A toy car's roof swings up by 84°, and this link drives it. Its datum is the pivot axis where it leaves the gear case's side face; "out" is the distance from that face.

The pivot is a fixed spigot tapering from 4.3 to 4.1 mm, ending 8.8 mm out. A nylon pinion, 8 teeth, module 0.6, 20°, shift +0.4, spans 0.4 to 5.6 mm out. It sits 12 mm from the pivot, 50° below straight ahead.

With the roof shut, its bosses rest 1.5 mm above the pivot. Pegs of 2.3 mm are 22 and 34 mm ahead, 3.5 mm out; a 2.2 mm screw from below is 28.5 mm ahead, 11.1 mm out. The body's deck begins 4 mm ahead of the pivot and about 8 mm above it, and the link must never touch it. The deck's cut-out ends 9.5 mm out; beyond it the deck reaches forward to 24.5 mm from the pivot.

A 4 mm post, ending as far out as the spigot, 14 mm from the pivot and 5° forward of straight down, must stop the link at full lift. Forced by hand, it sees an estimated 0.57 N m. 200,000 a year.

A straight arm would strike the deck's edge as the roof rises. The link is therefore a gooseneck: it drops from the pivot, passes ahead of the deck and comes up to the roof, so at full lift the edge lies in its crook.

It is moulded in acetal, which slides on the spigot and gives a tough gear in the same piece. The plate is 2.8 mm thick and lies 6 to 8.8 mm out, 0.7 mm inside the cut-out. The inner arm is about 5.2 mm wide; 570 N mm / (2.8 × 5.2² / 6) gives 45 MPa.

A sector of 32-tooth pitch covers 115°, enough for 84° with spare at both ends. It is 5 mm wide with 0.3 mm root radii, for the hand load.

The hub reaches in to 0.3 mm from the case, for a long bearing. Two flanges take pegs and screw in 2.4 mm holes. A 3.2 mm wide tail meets the post at 84°. The hand load presses it on the post with 570 / 13.5 = 42 N, 10.2 mm from its root. At the plate's thickness, 430 N mm / (2.8 × 3.2² / 6) would give 90 MPa, where acetal yields at about 65. The tail is therefore 6 mm thick, from 2.8 to 8.8 mm out. It narrows inward by 0.7° a side, as the post widens, so that it bears on the post over its whole thickness. At its mean width, 430 / (6 × 3.1² / 6) gives 45 MPa.

The model, in FreeCAD:

```python
"""Left roof link, as it lies with the roof shut.

x points out, y to the car's rear, z up. The gear case's side face is at x = 12, the pivot at y = -18, z = 37.5.
"""

import math
import FreeCAD as App
import Part
from FreeCAD import Vector

DRAFT = 0.7
CLEAR = 2.4
JOURNAL = 4.2  # the spigot's mean diameter
ROOF_PIVOT = (-18, 37.5)
LIFT = 84
LINK_X = (18, 20.8)  # the goosenecks' plates
LINK_TOP, LINK_SCREW, LINK_PEGS = 39, (23.1, -46.5), ((15.5, -40), (15.5, -52))  # height of the flanges' top, then (x, y) of the screw and the pegs
STOP_R, STOP_ANGLE, STOP_D, STOP_TAIL = 14, 265, 4, 3.2  # the link's tail meets this post at full lift
STOP_TAIL_W = 6  # the tail is thicker than the plate, for the hand load, and has the post's draft
MODULE, SHIFT, BACKLASH = 0.6, 0.4, 0.07
SECTOR = 32
SECTOR_W = 5
SECTOR_ROOT_R = 0.3
CLUTCH_ELEVATION = 50  # degrees below straight ahead, from the pivot to the pinion
CASE_X = 12


def polar(centre, radius, degrees):
    angle = math.radians(degrees)
    return centre[0] + radius * math.cos(angle), centre[1] + radius * math.sin(angle)


def corner(before, p, after, r):
    """Start, middle and end of the arc that rounds the corner at p."""
    a, b = (before - p).normalize(), (after - p).normalize()
    half = a.getAngle(b) / 2
    mid = (a + b).normalize()
    return [p + a * (r / math.tan(half)), p + mid * (r / math.sin(half) - r), p + b * (r / math.tan(half))]


def plate(points, a, b):
    """An outline of lines and corner arcs, from (y, z, radius) points, extruded from x = a to b."""
    at = [Vector(a, y, z) for y, z, r in points]
    count = len(at)
    sides = [at[(k + 1) % count] - at[k] for k in range(count)]
    want = [points[k][2] * math.tan(sides[k - 1].getAngle(sides[k]) / 2) for k in range(count)]
    share = [min(1, 0.9 * sides[k].Length / (want[k] + want[(k + 1) % count] or 1e-9)) for k in range(count)]
    corners = []
    for k in range(count):
        r = points[k][2] * min(share[k - 1], share[k])
        corners.append(corner(at[k - 1], at[k], at[(k + 1) % count], r) if r else [at[k]])
    edges = []
    for arc, following in zip(corners, corners[1:] + corners[:1]):
        if len(arc) > 1:
            edges.append(Part.Arc(*arc).toShape())
        edges.append(Part.makeLine(arc[-1], following[0]))
    return Part.Face(Part.Wire(edges)).extrude(Vector(b - a, 0, 0))


def prism(points, a, b, draft=DRAFT):
    """A counterclockwise (y, z) outline drawn from x = a to b; it narrows toward b by the draft."""
    inset = abs(b - a) * math.tan(math.radians(draft))
    start = [Vector(a, y, z) for y, z in points]
    inward = [Vector(1, 0, 0).cross((q - p).normalize()) for p, q in zip(start, start[1:] + start[:1])]
    end = []
    for k, p in enumerate(start):
        m, n = inward[k - 1], inward[k]
        end.append(p + (m + n) * (inset / (1 + m.dot(n))) + Vector(b - a, 0, 0))
    return Part.makeLoft([Part.makePolygon(start + start[:1]), Part.makePolygon(end + end[:1])], True, True)


def box(u0, u1, v0, v1):
    return (u0, v0), (u1, v0), (u1, v1), (u0, v1)


def peg(centre, d, a, b, draft=DRAFT):
    """A round boss or hole along x, d across at a, narrowing toward b."""
    base, way, length = Vector(a, *centre), Vector(b - a, 0, 0), abs(b - a)
    if not draft:
        return Part.makeCylinder(d / 2, length, base, way)
    return Part.makeCone(d / 2, d / 2 - length * math.tan(math.radians(draft)), length, base, way)


def gear(count, centre, turned, x0, x1, root_r):
    """An involute wheel with a tooth at that angle from +y. Pinions are shifted out by as much as their wheels are shifted in."""
    shift, pressure = -SHIFT, math.radians(20)
    base, root = MODULE * count / 2 * math.cos(pressure), MODULE * (count / 2 - 1.25 + shift)
    tip = MODULE * (count / 2 + 1 + shift)

    def involute(a):
        return math.tan(a) - a

    def half(r):
        return math.degrees((math.pi / 2 + 2 * shift * math.tan(pressure) - BACKLASH / MODULE) / count + involute(pressure) - involute(math.acos(min(base / r, 1))))

    def flank(n, side):
        return [Vector(x0, *polar(centre, r, turned + 360 * n / count + side * half(r))) for r in (root, base, (base + tip) / 2, tip)]

    edges = []
    for k in range(count):
        rise, fall, following = flank(k, -1), flank(k, 1), flank(k + 1, -1)
        edges += [Part.Arc(*rise[1:]).toShape(), Part.makeLine(rise[3], fall[3]), Part.Arc(fall[3], fall[2], fall[1]).toShape()]
        down = corner(fall[1], fall[0], following[0], root_r)
        up = corner(fall[0], following[0], following[1], root_r)
        edges += [Part.makeLine(fall[1], down[0]), Part.Arc(*down).toShape(), Part.makeLine(down[2], up[0])]
        edges += [Part.Arc(*up).toShape(), Part.makeLine(up[2], following[1])]
    return Part.Face(Part.Wire(edges)).extrude(Vector(x1 - x0, 0, 0))


def roof_link():
    """A gooseneck that reaches round the deck's edge, drawn on the left, as it lies in the car."""
    def near(radius, below, r=0):
        return (*polar(ROOF_PIVOT, radius, 180 + below), r)

    neck = (near(2, 155), near(20.6, 71, 3), near(22.6, 48, 25), near(27, 22, 25), (-45, LINK_TOP - 2, 0), (-45, LINK_TOP, 0), (-33, LINK_TOP, 0), near(15.6, 25, 13), near(15, 53, 1.5), near(3, -25))
    link = plate(neck, *LINK_X).fuse([peg(ROOF_PIVOT, 7.4, LINK_X[0], CASE_X + 0.3), peg(ROOF_PIVOT, 7.4, *LINK_X, 0)])
    link = link.cut(plate((near(19.6, 60), near(21, 47, 25), near(24.8, 21, 25), near(24.6, 7), near(17, 7), near(17, 27, 13), near(16.6, 54)), LINK_X[1], LINK_X[1] - 0.6))  # a sunk side
    for (first, last), root, edge in (((LINK_PEGS[1], LINK_PEGS[0]), LINK_X[1], LINK_PEGS[0][0] - 2.6), ((LINK_SCREW,) * 2, LINK_X[1] - 0.5, LINK_SCREW[0] + 2.5)):
        link = link.fuse(prism(box(first[1] - 2.6, last[1] + 2.6, LINK_TOP - 2.03, LINK_TOP + 0.03), root, edge, 0.55))
    return link.cut([Part.makeCylinder(CLEAR / 2, 15, Vector(*at, 30)) for at in (LINK_SCREW, *LINK_PEGS)])


def link_bore():
    return peg(ROOF_PIVOT, JOURNAL + 0.3, CASE_X, LINK_X[1] + 0.1)


first = 180 + CLUTCH_ELEVATION - 17
tail = STOP_ANGLE + LIFT + math.degrees(math.asin((STOP_D + STOP_TAIL + 0.02) / 2 / STOP_R))
face = LINK_X[0] - SECTOR_W
wedge = prism((ROOF_PIVOT, *(polar(ROOF_PIVOT, 13, first + k * (LIFT + 31) / 3) for k in range(4))), LINK_X[0] + 1, face - 1)
teeth = gear(SECTOR, ROOF_PIVOT, 180 + CLUTCH_ELEVATION, face, LINK_X[0], SECTOR_ROOT_R).cut(peg(ROOF_PIVOT, 13.8, face, LINK_X[0] - 1.2))
tail_end = polar(ROOF_PIVOT, STOP_R + 1, tail)
strip = [polar(p, STOP_TAIL / 2, tail + side) for p, side in ((ROOF_PIVOT, -90), (tail_end, -90), (tail_end, 90), (ROOF_PIVOT, 90))]
link = roof_link().fuse([teeth.common(wedge), prism(strip, LINK_X[1], LINK_X[1] - STOP_TAIL_W)])
link = link.cut(link_bore())

result = link
Part.show(result)
```
